- Closes the opening at the back of a robot's base and carries its electrical connector and back-up battery. 300 needed a year.
- Datum: centre of the opening, x across, y down.
- Base: flat face around a 144 × 86 opening; M5 threads at (±82, ±30) and (±45, ±53). The face is at least 190 wide and runs from 63 above to 68 below the centre.
- Connector: bulkhead housing with a 113 × 43 flange; its body passes an 82 × 35 cut-out; M4 screws at ±51.5 and ±16 from its centre. It carries 200 V, and its earth pole must bond the plate through its housing.
- Battery board: 124 × 36, outside the base, on four standoffs with 4.2 mm shanks at ±57 and ±13. Its lead goes inside through a 9.4 mm grommet, 54 to one side.
- Board cover: 132 × 44, two M4 screws at ±71.
- Load: plugging by hand. Coolant mist outside.

A flat plate does the whole job, so it is laser-cut from S235 sheet, tumbled and painted. At 4 mm it is stiff under the plug and takes M4 threads directly, with 4 / 0.7 = 5.7 turns, so no nuts are needed behind it.

The outline is 180 × 120 with 10 mm corners, which covers the opening by 18 at the sides and 17 above and below, room for the M5 screws and a bead of sealant.

The connector sits 24 below the centre and the battery board 25 above it. Their flange and cover then stay 5.5 apart, and the battery is separate from the 200 V poles. Both also clear the heads of the plate's own screws. The connector's cut-out and the lead hole fall within the base's opening. The lead hole is 9.0 for a 9.4 grommet, which is squeezed tight.

Painted all over, the plate would be cut off from earth, and a loose 200 V lead could make it live. So the connector's four M4 threads are plugged before painting and stay bare, and a toothed washer under one screw's head bites through the housing's paint. That screw goes in without thread locker, which could insulate it; the washer's teeth keep it from turning. The model doesn't have the washer yet, so it must be added to the parts list. Before power is put on, measure from the earth pole to the plate: 0.1 ohm at most.

CAD program (CadQuery, mm):

```python
"""Connector plate."""

import cadquery as cq

CLEAR = {3: 3.4, 4: 4.5, 5: 5.5, 6: 6.6, 8: 9, 10: 11}


def grid(us, vs):
    return [(u, v) for u in us for v in vs]


BATTERY_BUSH = (3.2, 9.4, 4)
SQUEEZE = 0.4
PANEL_SCREWS = grid((-82, 82), (-30, 30)) + grid((-45, 45), (-53, 53))
PANEL_THICK = 4
CONNECTOR_Y, CONNECTOR_CUT, CONNECTOR_SCREWS = 24, (82, 35), grid((-51.5, 51.5), (-16, 16))  # size 16 B bulkhead housing
BOARD_Y = -25
BOARD_SCREWS = grid((-57, 57), (-13, 13))
BOARD_LEAD = (54, 0)
CELL_COVER_SCREWS = grid((-71, 71), (0,))

plate = (
    cq.Workplane("XY")
    .box(180, 120, PANEL_THICK, centered=(True, True, False))
    .edges("|Z")
    .fillet(10)
)

# connector
connector = (
    cq.Workplane("XY", origin=(0, CONNECTOR_Y, 0))
    .box(*CONNECTOR_CUT, PANEL_THICK, centered=(True, True, False))
    .edges("|Z")
    .fillet(2)
)
plate = plate.cut(connector)

# screws
plate = (
    plate.faces(">Z")
    .workplane(origin=(0, 0, PANEL_THICK))
    .pushPoints(PANEL_SCREWS)
    .hole(CLEAR[5])
)

# connector screws, M4 tapped
plate = (
    plate.faces(">Z")
    .workplane(origin=(0, CONNECTOR_Y, PANEL_THICK))
    .pushPoints(CONNECTOR_SCREWS)
    .hole(4)  # kept free of paint: they earth the plate
)

# standoffs
plate = (
    plate.faces(">Z")
    .workplane(origin=(0, BOARD_Y, PANEL_THICK))
    .pushPoints(BOARD_SCREWS)
    .hole(4.2)
)

# battery lead
plate = (
    plate.faces(">Z")
    .workplane(origin=(0, BOARD_Y, PANEL_THICK))
    .pushPoints([BOARD_LEAD])
    .hole(BATTERY_BUSH[1] - SQUEEZE)
)

# cover screws, M4 tapped
plate = (
    plate.faces(">Z")
    .workplane(origin=(0, BOARD_Y, PANEL_THICK))
    .pushPoints(CELL_COVER_SCREWS)
    .hole(4)
)

result = plate
```
